- Keeps the foot of a lifting fork from swinging away from the carriage plate or lifting off it.
- Datum: front face of the fork's shank for lengths (rearward positive), floor for heights, forks down.
- The fork is 100 wide and 40 thick, in alloy steel. Its heel has an outer radius of 65, centred 25 ahead and 100 high. The hook is joined to it there before the fork is quenched and tempered.
- The carriage plate lies from 40 to 65 back, with its lower edge at 85. The fork must slide sideways along it, with both parts painted.
- Ribs behind the plate start at 144 high. A leg passes 55 from the fork's centre. The fork's sole is at 35.
- If a fork tip comes down on an obstacle, the hook is pulled forward with 10 kN.
- 600 a year.

The fork's own load presses its heel against the plate, so this hook works only when a tip is pushed up. It can therefore fit loosely, with 3 mm under the plate's edge and 2.5 mm behind it, which lets painted parts slide.

It is an L, flame-cut from S355 plate 80 mm thick; that thickness becomes the hook's width and stays inside the fork's flanks. One side follows the heel's 65 mm radius, which gives a long weld. The bottom lies at 45, above the fork's sole, so the hook never touches the floor first.

The lip is 24 mm thick and reaches 30 mm up behind the plate. With 10 kN at its very tip, 33 mm above the throat, it bends to 10,000 x 33 / 7,680 = 43 MPa.

S355 takes the weld to the alloy fork, and the hook then goes through the furnace with it.

CAD program (build123d, mm):

```python
"""Lower hook. Welded to the outside of the heel; it keeps the fork from lifting off.

x runs forward from the front face of the fork's shank, so lengths to the rear are negative here; y is the height over the floor.
"""

from build123d import *

UP = (0, 0, 1)
RIGHT = (1, 0, 0)
FORE = (0, 1, 0)
CUT = Mode.SUBTRACT
CARRIAGE_T = 25
CARRIAGE_BOTTOM = 85
FORK_T = 40
FORK_TOP = 75
HEEL_R = 25
HOOK_WIDTH = 80
HOOK_LIP = 25
HOOK_DEPTH = 30
HOOK_PLAY = 1.5
HOOK_BOTTOM = 45
LIP_X = -FORK_T - CARRIAGE_T - HOOK_PLAY


def at(point, way=UP):
    """The place at a point whose z axis points that way."""
    return Plane(point, x_dir=FORE if abs(way[0]) == 1 else RIGHT, z_dir=way).location


def outline(corners):
    """A sketch through corners (x, y) or (x, y, radius)."""
    turn = sum(a[0] * b[1] - a[1] * b[0] for a, b in zip(corners, corners[1:] + corners[:1]))
    with BuildSketch() as sketch:
        Polygon(*[c[:2] for c in corners[::1 if turn > 0 else -1]], align=None)
        for x, y, radius in (c for c in corners if len(c) == 3):
            fillet(sketch.vertices().sort_by_distance((x, y, 0))[0], radius)
    return sketch.sketch


def boss(d, length, places=((0, 0, 0),), way=UP, mode=Mode.ADD):
    with Locations(*[at(p, way) for p in places]):
        Cylinder(d / 2, length, align=(Align.CENTER, Align.CENTER, Align.MIN), mode=mode)


def holes(d, depth, places=((0, 0, 0),), way=UP):
    boss(d, depth, places, way, CUT)


lip, throat, top = LIP_X - 1, CARRIAGE_BOTTOM - 3, CARRIAGE_BOTTOM + HOOK_DEPTH
with BuildPart() as hook:
    extrude(outline([(0, HOOK_BOTTOM), (0, throat), (lip, throat, 2), (lip, top), (LIP_X - HOOK_LIP, top), (LIP_X - HOOK_LIP, HOOK_BOTTOM, 12)]), HOOK_WIDTH)
    holes(2 * (HEEL_R + FORK_T), HOOK_WIDTH, [(HEEL_R, FORK_TOP + HEEL_R)])

result = hook.part
```
